Where the 7 mm round cord of a pool cleaner enters its sealed motor housing, something has to close the gap round it, against pool water outside and a 0.5 bar air test inside. A threaded plug pushes a flat washer, 18 in diameter with an 8.4 hole, to a fixed end position; call that face zero. Beyond it the housing has a tapered seat, 14.4 in diameter at 1.35 and 10.4 at 10.5, with a wider mouth. A connector on the cord begins at 10.9. The pull on the cord is taken elsewhere. The cord is threaded through before its connector goes on, and the joint must come apart for a new cord. Plan on 30,000 a year.

A cone that is pushed into a matching taper seals on the housing and grips the cord in one movement, and it comes out again when the plug is undone. EPDM suits the chlorinated water, and a plain cone is easily pressed from a charge of rubber.

The bore is 7 mm, the cord's own size, so the cord threads through by hand. Outside, the cone goes from 16 to 12.7 mm over a length of 7.5, nearly the same slope as the seat.

At its end position it would overlap the seat by about 0.5 mm on the radius all the way along. That squeezes the 4.2 mm of rubber at the thick end by 12 % and the 2.9 mm at the thin end by 18 %, and presses the bore onto the cord. The length leaves 3.4 mm to the connector, because rubber keeps its volume and the squeezed seal grows longer. The room between washer, seat, cord and connector, with the seat's mouth 18 mm wide, has about 1,025 mm³. If the same cone ran on to 10.6 mm, just short of the connector, it would have about 1,170, and the plug would stop short of its end position or force rubber past the washer and against the connector. At 7.5 mm the seal has about 930 mm³, so about 9 % of the room stays free.

The model, in build123d:

```python
"""Cord seal. z = 0 lies on its washer."""

import math
from build123d import *

LEAD_D = 7
CORD_SEAL_L = 7.5  # short of the connector, so that the squeezed rubber has room


def spot(axis, u, v, w):
    """The point at (u, v) of a sketch that is square to the axis, w along it."""
    return Vector({"x": (w, u, v), "y": (u, w, v), "z": (u, v, w)}[axis])


def outline(axis, w, corners, grow=0):
    """A closed sketch through corners (u, v, radius), moved outward by grow."""
    points = [Vector(c[0], c[1]) for c in corners]
    sense = math.copysign(1, sum(a.cross(b).Z for a, b in zip(points, points[1:] + points[:1])))
    runs = []
    for k, corner in enumerate(corners):
        into, out = (points[k] - points[k - 1]).normalized(), (points[(k + 1) % len(points)] - points[k]).normalized()
        turn = math.atan2(into.cross(out).Z, into.dot(out))
        normal = Vector(into.Y + out.Y, -into.X - out.X).normalized() * sense
        tip = points[k] + normal * (grow / math.cos(turn / 2))
        convex = math.copysign(1, turn * sense)
        radius = max(corner[2] + grow * convex, 0.3) if len(corner) > 2 and corner[2] else 0
        leg = radius * abs(math.tan(turn / 2))
        run = [tip - into * leg, tip - normal * (convex * radius * (1 / math.cos(turn / 2) - 1)), tip + out * leg] if radius else [tip]
        runs.append([spot(axis, p.X, p.Y, w) for p in run])
    edges = []
    for run, following in zip(runs, runs[1:] + runs[:1]):
        if len(run) == 3:
            edges.append(Edge.make_three_point_arc(*run))
        if (following[0] - run[-1]).length > 1e-6:
            edges.append(Edge.make_line(run[-1], following[0]))
    return Wire(edges)


def turned(corners):
    """The outline (radius, z, corner radius) revolved about z."""
    return Solid.revolve(Face(outline("y", 0, corners)), 360, Axis.Z)


with BuildPart() as seal:
    add(turned([(LEAD_D / 2, 0), (8, 0), (6.37, CORD_SEAL_L), (LEAD_D / 2, CORD_SEAL_L)]))

result = seal.part
```
